The side of a round aluminium block, Ø125 and at up to 100 °C, faces the inside of a plastic collar and needs insulation.

Heights are from the block's underside. A sponge sealing ring sits round the block with its lower edge at 35. An insulating disc, Ø131, lies below the block with its top face at -4.5, and the edge of a flat heater shows in between. The collar's inner radius is 68.5 at height 35 and grows downwards. The collar is lowered over the block at final assembly and mustn't catch on your part. Liquid may get past the ring now and then. 1,500 a year.

I wrap the block in a strip of closed-cell silicone sponge. It stands 100 °C and doesn't soak up a spill.

The strip is 3 mm thick. That brings it to a radius of 65.5, flush with the disc below, and leaves 3 mm of still air to the collar at the tightest place. The air insulates too, and lets the collar come down without dragging the sponge.

At 39.5 mm wide, it reaches from the disc up to the sealing ring, so it also covers the heater's edge. It goes round 359° and leaves a slit of about 1 mm, so that the ends don't ride over each other. Silicone adhesive holds it to the block along its whole length, as an open strip would spring off and catch the collar. Cut flat and rolled on, it wastes far less sheet than a ring would and needs only a simple straight die.

The model, in FreeCAD:

```python
"""Insulating band. z = 0 is its lower edge, 4.5 below the block's underside."""

import FreeCAD as App
import Part
from FreeCAD import Vector

BLOCK_D = 125
BLOCK_Z = 68
SEAL_CORD = 9
SEAL_Z = 107.5
HEATER_T = 1.5
CLAMP_T = 3
BAND_T = 3
BAND_WRAP = 359
CLAMP_Z = BLOCK_Z - HEATER_T - CLAMP_T
BAND_H = SEAL_Z - SEAL_CORD / 2 - CLAMP_Z

r_in = BLOCK_D / 2
r_out = r_in + BAND_T
profile = Part.Face(Part.makePolygon([
    Vector(r_in, 0, 0),
    Vector(r_in, 0, BAND_H),
    Vector(r_out, 0, BAND_H),
    Vector(r_out, 0, 0),
    Vector(r_in, 0, 0),
]))
band = profile.revolve(Vector(0, 0, 0), Vector(0, 0, 1), BAND_WRAP)

result = band
Part.show(result)
```
